A player locks the slope of a music stand's desk by hand, with a nut on an M5 bolt. The nut is a steel flange nut, 8 mm across flats and 5 mm high, with an 11.8 mm flange; this part is its handle. The plain end of the hexagon must bear on a steel washer, and the flange points away from it. From the washer's face, the bolt's end stands out up to 9.5 mm. The back of the desk passes 18 mm from the bolt's axis, so the handle must turn inside that. Fingers apply up to 1.5 N m, and also pull on the handle. The yearly number is 60,000.

Torque and pull both have to get from the fingers into a small nut, so I mould the handle round it, in PA6-GF30. The hexagon carries the torque. The buried flange carries the pull, so the joint doesn't depend on shrinkage. A 15 mm hub leaves about 1.5 mm of nylon round the flange.

The hub is 8 mm high and lifts the grip clear of the washer, so fingers get round it. The grip is lens-shaped, 28 mm long and 13 mm wide. It turns within a radius of about 14 mm, and 1.5 N m takes 54 N at its ends.

The hexagon's end lies flush with the hub's face and bears on the washer, so the clamping force passes from steel to steel. A bore of at least 5.5 mm runs on through the grip and gives the bolt's end room. Two blind holes from behind core out the grip on both sides of the hub.

The part in FreeCAD (millimetres):

```python
"""Nut wing. The nut's flange is buried in the hub, and its hexagon bears on the washer."""

import math

import FreeCAD as App
import Part
from FreeCAD import Vector

DRAFT = 0.6
WING_L, WING_T, WING_H, WING_DOME = 28, 13, 13.5, 19
WING_CORE_AT, WING_CORE_D = 9.5, 3.6
NUT_HUB_D, NUT_HUB_H = 15, 8
BOLT_HOLE = 5.5
TILT_NUT_AF, TILT_NUT_H, FLANGE_D, FLANGE_T = 8, 5, 11.8, 1  # DIN 6923, M5


def lens_wire(z, inset):
    """The outline of the grip at height z, with its tips rounded."""
    tip = WING_L / 2 + 1
    tip_r = 2
    side_r = (tip**2 + (WING_T / 2) ** 2) / WING_T
    side_y = side_r - WING_T / 2
    tip_x = math.sqrt((side_r - tip_r) ** 2 - side_y**2)

    # where the sides run into the round tips
    scale = (side_r - inset) / (side_r - tip_r)
    x, y = tip_x * scale, side_y * (scale - 1)
    end_x = tip_x + tip_r - inset
    end_y = WING_T / 2 - inset
    arcs = [
        Part.Arc(Vector(-x, -y, z), Vector(0, -end_y, z), Vector(x, -y, z)),
        Part.Arc(Vector(x, -y, z), Vector(end_x, 0, z), Vector(x, y, z)),
        Part.Arc(Vector(x, y, z), Vector(0, end_y, z), Vector(-x, y, z)),
        Part.Arc(Vector(-x, y, z), Vector(-end_x, 0, z), Vector(-x, -y, z)),
    ]
    return Part.Wire([arc.toShape() for arc in arcs])


def wing(hub_d, hub_h):
    """A lens-shaped grip on a round hub, cored from behind."""
    inset = WING_H * math.tan(math.radians(DRAFT))
    lens = Part.makeLoft([lens_wire(hub_h, 0), lens_wire(hub_h + WING_H, inset)], True, True)
    dome = Part.makeCylinder(
        WING_DOME,
        2 * WING_T,
        Vector(0, WING_T, hub_h + WING_H - WING_DOME - 0.1),
        Vector(0, -1, 0),
    )
    hub = Part.makeCone(hub_d / 2 - hub_h * math.tan(math.radians(1)), hub_d / 2, hub_h)
    core_h = WING_H / 2 + 1
    core_top_r = WING_CORE_D / 2 - core_h * math.tan(math.radians(1.5))
    cores = [
        Part.makeCone(WING_CORE_D / 2, core_top_r, core_h, Vector(x, 0, hub_h))
        for x in (WING_CORE_AT, -WING_CORE_AT)
    ]
    grip = lens.common(dome)
    top = max(grip.Faces, key=lambda face: face.CenterOfMass.z)
    return grip.makeFillet(1, top.Edges).fuse(hub).cut(cores)


def make_tilt_nut():
    """The flange is on top."""
    flange_z = TILT_NUT_H - FLANGE_T
    profile = Part.makePolygon([
        Vector(0, 0, flange_z - 0.7),
        Vector(TILT_NUT_AF / 2 - 0.1, 0, flange_z - 0.7),
        Vector(FLANGE_D / 2, 0, flange_z),
        Vector(FLANGE_D / 2, 0, TILT_NUT_H),
        Vector(0, 0, TILT_NUT_H),
        Vector(0, 0, flange_z - 0.7),
    ])
    flange = Part.Face(profile).revolve(Vector(0, 0, 0), Vector(0, 0, 1), 360)
    corner_r = TILT_NUT_AF / 2 / math.cos(math.radians(30))
    corners = [
        Vector(corner_r * math.cos(math.radians(a)), corner_r * math.sin(math.radians(a)), 0)
        for a in range(0, 360, 60)
    ]
    hexagon = Part.Face(Part.makePolygon(corners + corners[:1]))
    return hexagon.extrude(Vector(0, 0, TILT_NUT_H)).fuse(flange)


bolt_hole_h = NUT_HUB_H + WING_H
bolt_hole = Part.makeCone(
    BOLT_HOLE / 2,
    BOLT_HOLE / 2 + bolt_hole_h * math.tan(math.radians(DRAFT)),
    bolt_hole_h,
    Vector(0, 0, TILT_NUT_H),
)

result = wing(NUT_HUB_D, NUT_HUB_H).cut(make_tilt_nut()).cut(bolt_hole).removeSplitter()
Part.show(result)
```
